In a hollow robot actuator the brake sits directly ahead of an optical encoder. The piece between them carries the shaft's rear bearing and keeps brake dust off the encoder.

Datum: the brake's back face. Forward is into the brake. Angles run anticlockwise, seen from behind.
- Brake: back face Ø190, bore Ø93.
- Bearing: 65 x 85 x 10 mm, sealed on both sides (2RZ), from 5 to 15 mm forward. Only its inner ring is pressed; the outer one must be free to move along the axis. A wave spring behind it, 4.25 mm high when free and 3 mm when fitted, presses with 500 N.
- Shaft behind the bearing: Ø64, up to 2,620 rpm.
- Encoder head: on a face 6 mm behind the datum, two M3 screws 98 mm apart, at 0° and 180°. The encoder's disc runs 0.6 mm behind the head, and is fixed to the shaft before the rear cover goes on.
- Rear cover: rim Ø190, centring bore Ø170. Five M4 screws on Ø180, at 45°, 135°, 180°, 225° and 315°, pass through to the motor frame.
- Motor and brake leads pass in a 16 mm grommet at a radius of 71 mm, at 240°.
- Runs warm, up to some 60 K over the hall.
- 300 a year, two per robot.

The fit of the floating ring decides the material. In aluminium an 85 mm seat would open by 85 × 12e-6 × 60 = 0.06 mm more than the bearing when warm, and the ring would rattle. Steel grows with it, so I turn the piece from C45 hollow bar and grind the seat to 85.01 mm.

The seat lies in a sleeve that reaches forward into the brake, so bearing and brake share the same length. The sleeve's outside, 92.96 mm, centres in the brake's bore and leaves a 4 mm wall. A shoulder 2 mm forward of the datum backs the spring.

The disc is 6 mm thick. Its outer rim is 4 mm, and the remaining 2 mm form a Ø170 spigot that centres the rear cover. The cover's five M4 screws clamp everything once it is on. With those alone, the spring would until then push the shield back by 4.25 - 3 = 1.25 mm, and the encoder head would strike its disc, which is only 0.6 mm away. So the shield has two socket countersunk M4 x 35 screws (ISO 10642) of its own, on Ø180 at 90° and 270°, which go in before the disc. They pass through the 24 mm brake and reach 35 - 4 - 24 = 7 mm into the motor frame. Their heads measure 8.96 mm at most and the countersinks 9.2 mm, so they lie 0.12 mm under the rim's face and the cover still seats on it. I ask the brake's designer for two 4.5 mm through holes to match, and the frame's designer for two M4 threads, 12 mm deep.

The Ø66 bore leaves 1 mm round the shaft. That clears it but is too wide to stop dust, which the bearing's two seals hold back. Two M3 threads take the encoder head, and a 16 mm hole the grommet.

The model, in build123d:

```python
"""Large bearing shield. The brake's back face, the brief's datum, is at z = -88; forward is +z, and 0 degrees is +x."""

import math
from collections import namedtuple
from dataclasses import dataclass
from build123d import *

LEAD_IN = 0.5
PILOT_PLAY = 0.02
CUTTER_R = 10  # the corners of milled flats
Thread = namedtuple("Thread", "pitch clear head sink")
M = {3: Thread(0.5, 3.4, 5.5, 6.5), 4: Thread(0.7, 4.5, 7, 8), 5: Thread(0.8, 5.5, 8.5, 10), 6: Thread(1, 6.6, 10, 11), 8: Thread(1.25, 9, 13, 15),
     10: Thread(1.5, 11, 16, 18), 12: Thread(1.75, 13.5, 18, 20), 16: Thread(2, 17.5, 24, 26), 20: Thread(2.5, 22, 30, 33)}


def polar(r, angles):
    return [(r * math.cos(math.radians(a)), r * math.sin(math.radians(a))) for a in angles]


def evenly(count, first=0):
    return [first + 360 * k / count for k in range(count)]


def facing(way, at, u=0, v=0):
    """The plane at that coordinate which looks along way ("+X" to "-Z"); u and v shift its origin along the other two axes."""
    sign, k = (1 if way[0] == "+" else -1), "XYZ".index(way[1])
    origin = [u, v]
    origin[k:k] = [at]
    return Plane(origin, x_dir=(0, 1, 0) if k == 0 else (1, 0, 0), z_dir=[sign * (i == k) for i in range(3)])


@dataclass
class Holes:
    """Like holes that go in from a plane. A thread is drawn at its major diameter; a counterbore has its floor on the plane and is open for rise above it."""
    plane: Plane
    spots: list
    d: float
    depth: float
    kind: str = "drill"  # "drill", "tap" or "ream"
    through: bool = False
    sink: float = 0
    rise: float = 0
    pitch: float = 0
    drilled: float = 0  # the depth of the drill under a thread or a reamed hole
    notches: list = ()  # the angle toward which each counterbore is open

    def __post_init__(self):
        if self.kind == "tap":
            self.pitch = self.pitch or M[self.d].pitch
        self.core = round(self.d - self.pitch + 1e-6, 1) if self.kind == "tap" else self.d - 0.2 * (self.kind == "ream")
        self.drilled = self.drilled or self.depth + (0 if self.through or self.kind == "drill" else 2.5 * self.pitch + 0.5 if self.kind == "tap" else 1)


def tapped(plane, spots, m, depth, through=False, **more):
    return Holes(plane, spots, m, depth, "tap", through, **more)


def cleared(plane, spots, m, grip, rise=0, sink=0):
    """Clearance holes for screws whose heads bear on the plane."""
    return Holes(plane, spots, M[m].clear, grip, through=True, sink=(sink or M[m].sink) * bool(rise), rise=rise)


@dataclass
class Flat:
    """A milled flat or slot: a rectangle with round corners about the plane's origin."""
    plane: Plane
    length: float
    width: float
    corner: float = CUTTER_R


class Bearing(namedtuple("Bearing", "name bore r w")):
    """A thin ball bearing with C3 clearance. Only its inner ring, which turns, is pressed."""
    journal = property(lambda b: b.bore + 0.006)  # k5
    seat = property(lambda b: b.r + 0.005)  # H6


class Round(float):
    """The radius of a rounded corner in a turned shape."""


Mouth = namedtuple("Mouth", "tube_bore tube_r round r screws")


@dataclass(frozen=True)
class Size:
    """One size of actuator. z runs toward the output, from the face that bears on the link."""
    name: str
    gear: int  # the strain-wave gear's size
    ratio: int
    torque: float  # the motor's rated torque, N m
    watts: int
    flange_r: float  # the frame's flange and the crossed roller bearing's outer ring
    flange_t: float
    ring_h: float
    bolt_r: float
    bolt_m: int
    bolt_sink: float
    bolt_length: float
    boss_r: float  # the circular spline, which is the output
    out_r: float
    out_m: int
    out_grip: float
    out_length: float
    cup_r: float  # the flexspline
    wave_h: float
    body_r: float
    stator_r: float
    stator_bore: float
    stator_l: float
    brake_l: float
    bore_r: float
    bearing: Bearing  # the front bearing, which locates the rotor
    tail: Bearing  # the rear bearing, which floats
    strip: tuple  # the width and thickness of the wave spring behind it
    tube_stock: float
    tube_r: float
    lead_r: float  # where the plugs stand on the cover
    plug_angle: float  # of the motor's plug, seen from behind; both plugs stand toward the link's window, which is at 180
    plug: int  # the thread of the motor's socket
    lead: float  # the motor's three cores in their sleeve: 2.5 mm2 each in 6, 1 mm2 each in 4

    ring_top = property(lambda s: s.flange_t + s.ring_h)
    out = property(lambda s: s.ring_top + 10)
    wave_top = property(lambda s: s.out - 10)
    hub_top = property(lambda s: s.out - 2)  # of the wave generator
    shaft_end = property(lambda s: s.wave_top - 8)
    bearing_top = property(lambda s: s.wave_top - s.wave_h - 7)
    nose = property(lambda s: s.bearing_top - NIP)
    nose_r = property(lambda s: s.bearing.r + 10)
    bearing_z = property(lambda s: s.bearing_top - s.bearing.w)
    land = property(lambda s: s.bearing_z - 2)  # between the front bearing and the seal
    rear = property(lambda s: -s.stator_l)
    collar = property(lambda s: s.rear + 6)
    key_z = property(lambda s: s.rear - 3)
    hub_end = property(lambda s: s.rear - 9)  # of the brake
    tail_z = property(lambda s: s.hub_end - s.tail.w)
    brake_back = property(lambda s: s.rear - s.brake_l)
    shield_back = property(lambda s: s.brake_back - SHIELD_RIM - SPIGOT)
    tail_end = property(lambda s: s.shield_back - ENCODER_H)
    back = property(lambda s: s.shield_back - COVER_L)
    shaft_r = property(lambda s: s.bearing.bore)
    wave_r = property(lambda s: s.shaft_r - 0.5)
    track_r = property(lambda s: s.shaft_r + 2.5)  # under both seals
    seal_r = property(lambda s: s.track_r + 5)
    encoder_r = property(lambda s: s.tail.bore - 0.5)
    shield_r = property(lambda s: s.tail.r + 4)
    tube_bore = property(lambda s: s.tube_r - 2)
    cap_r = property(lambda s: s.cup_r + 3)
    hub_r = property(lambda s: s.seal_r + 3.5)  # of the output cap
    cover_r = property(lambda s: (s.stator_r + s.body_r - 1) / 2)
    bolts = property(lambda s: polar(s.bolt_r, evenly(12, 15)))
    keepers = property(lambda s: polar(s.bolt_r, (0, 180)))
    link_dowel = property(lambda s: polar(s.bolt_r, [90]))
    gear_dowel = property(lambda s: polar(s.bolt_r, [270]))
    out_screws = property(lambda s: polar(s.out_r, [a for a in evenly(12, 15) if a not in DOWEL_ANGLES]))
    out_dowels = property(lambda s: polar(s.out_r, DOWEL_ANGLES))
    out_pin = property(lambda s: s.out_dowels[:1])
    ports = property(lambda s: polar((s.hub_r + s.cap_r) / 2, (150, 210)))  # grease goes in by one and out by the other; screws in them jack the cap out
    wave_screws = property(lambda s: polar((s.wave_r + s.bore_r) / 2, evenly(6, 30)))
    cover_screws = property(lambda s: polar(s.cover_r, evenly(4, 45)))
    earth = property(lambda s: polar(s.cover_r, [180]))
    own_screws = property(lambda s: polar(s.cover_r, (90, 270)))  # they hold the shield against the wave spring until the cover is on
    head_screws = property(lambda s: polar(s.shield_r + 2.5, (0, 180)))
    retainer_screws = property(lambda s: polar(s.bearing.r + 5, evenly(6)))
    plugs = property(lambda s: polar(s.lead_r, (s.plug_angle, -s.plug_angle)))  # of motor and encoder
    lead_hole = property(lambda s: polar(s.lead_r - 1, [s.plug_angle]))
    leads = property(lambda s: [(s.lead, (0, 0)), (BRAKE_LEAD, (s.lead / 2 + 2.5, 0))])  # of motor and brake, and their places in the grommet
    mouth = property(lambda s: Mouth(s.tube_bore, s.tube_r, 6, s.tube_r + 14, polar(s.tube_r + 9, (90, 270))))


LARGE = Size("Large", 58, 120, 13.5, 2800, flange_r=125, flange_t=14, ring_h=40, bolt_r=112, bolt_m=10, bolt_sink=11, bolt_length=60,
             boss_r=97, out_r=86, out_m=10, out_grip=16, out_length=35, cup_r=73, wave_h=18, body_r=96, stator_r=85, stator_bore=61, stator_l=64, brake_l=24,
             bore_r=29, bearing=Bearing("6814", 35, 45, 10), tail=Bearing("6813-2RZ", 32.5, 42.5, 10), strip=(3, 1.5), tube_stock=53.975, tube_r=26, lead_r=72, plug_angle=-120, plug=23, lead=6)
DOWEL_ANGLES = (105, 255)
SHIELD_RIM, LEAD_HOLE, BRAKE_LEAD = 4, 16, 2  # the bearing shield, and the hole for its grommet
COVER_L = 17
COUNTERSINK = 9.2  # for an M4 head to ISO 10642, which lies just under the rim's face
SPIGOT = 2
NIP = 0.2
WAVE_SPRING = (3, 4.25)  # fitted and free height
ENCODER_H = 10


def named(**features):
    return namedtuple("Work", features)(**features)


def shield_work(s):
    back, t = facing("-Z", s.shield_back), s.brake_back - s.shield_back
    return named(screws=cleared(back.offset(-SPIGOT), s.cover_screws + s.earth, 4, SHIELD_RIM), head=tapped(back, s.head_screws, 3, t, True), leads=Holes(back, s.lead_hole, LEAD_HOLE, t, through=True))


def chamfered(points):
    """The (radius, z) corners of a turned shape. A third number chamfers that corner; a Round gives the two ends of its arc."""
    corners = []
    for before, (r, z, *edge), after in zip(points[-1:] + points, points, points[1:] + points[:1]):
        corners += [(r + (p[0] - r) * edge[0] / math.dist(p[:2], (r, z)), z + (p[1] - z) * edge[0] / math.dist(p[:2], (r, z))) for p in (before, after)] if edge else [(r, z)]
    return corners


def half_section(points):
    with BuildSketch(Plane.XZ) as sketch:
        with BuildLine():
            Polyline(*chamfered([corner[:2] if isinstance(corner[-1], Round) else corner for corner in points]), close=True)
        make_face()
        for r, z, radius in (corner for corner in points if isinstance(corner[-1], Round)):
            fillet(vertices().sort_by_distance((r, z, 0))[0], radius)
    return sketch.sketch


def turned(points):
    with BuildPart() as part:
        revolve(half_section(points), Axis.Z)
    return part.part


def ring(r0, r1, z0, z1):
    return turned([(r0, z0), (r1, z0), (r1, z1), (r0, z1)])


def hole_tools(h):
    r, core, past = h.d / 2, h.core / 2, 0.5 * h.through
    points = [(0, h.rise), (h.sink / 2, h.rise), (h.sink / 2, 0), (r, 0)] if h.sink else [(0, h.rise), (r, h.rise)]
    points.append((r, -h.depth - past))
    if h.drilled > h.depth:
        points += [(core, -h.depth), (core, -h.drilled)]
    points.append((0, -h.drilled - (past or core * math.tan(math.radians(31)))))
    tool = turned(points)
    if h.notches:
        tool += Solid.make_box(h.sink, h.sink, h.rise, Plane((0, -h.sink / 2, 0)))
    return [tool.moved(h.plane.location * Pos(*spot) * Rot(0, 0, turn)) for spot, turn in zip(h.spots, h.notches or [0] * len(h.spots))]


def seat_tool(seat):
    points, z = [(0, seat.clear)] + ([(seat.face, seat.clear), (seat.face, 0)] if seat.face else []), 0
    for k, (r, depth) in enumerate(seat.steps):
        if k == seat.pilot:
            points += [(r + LEAD_IN, seat.clear)] * (len(points) == 1) + [(r + LEAD_IN, z), (r, z - LEAD_IN)]
        else:
            points.append((r, z if len(points) > 1 else seat.clear))
        z = -depth
        points.append((r, z))
    return turned(points + [(0, z)]).moved(seat.plane.location)


def flat_tool(flat):
    with BuildPart() as tool:
        with BuildSketch(flat.plane):
            if flat.corner < flat.width / 2:
                RectangleRounded(flat.length, flat.width, flat.corner)
            else:
                SlotOverall(flat.length, flat.width)
        extrude(amount=20)
    return tool.part


def machine(work):
    """Takes the flats, seats and holes off the part that is being built."""
    for feature in work:
        if not isinstance(feature, Holes):
            add(flat_tool(feature) if isinstance(feature, Flat) else seat_tool(feature), mode=Mode.SUBTRACT)
    add([tool for feature in work if isinstance(feature, Holes) for tool in hole_tools(feature)], mode=Mode.SUBTRACT)


def shield_profile(s):
    """The wall between brake and encoder, which carries the rear bearing."""
    c, hub, rim, floor = LEAD_IN, s.shield_r - PILOT_PLAY, s.shield_back + SPIGOT, s.tail_z - WAVE_SPRING[0]
    return [(s.encoder_r + 1, s.shield_back, c), (s.encoder_r + 1, floor, c), (s.tail.seat, floor), (s.tail.seat, s.hub_end - 1, c), (hub, s.hub_end - 1, c), (hub, s.brake_back),
            (s.body_r - 1, s.brake_back, c), (s.body_r - 1, rim, c), (s.stator_r, rim), (s.stator_r, s.shield_back, c)]


s = LARGE
profile = shield_profile(s)
work = shield_work(s)
groove = None

with BuildPart() as part:
    revolve(half_section(profile), Axis.Z)
    if groove:
        add(ring(*groove), mode=Mode.SUBTRACT)
    if work:
        machine(work)
    with Locations(work.screws.plane), Locations(*s.own_screws):
        CounterSinkHole(M[4].clear / 2, COUNTERSINK / 2, SHIELD_RIM + 0.5, 90)

result = part.part
```
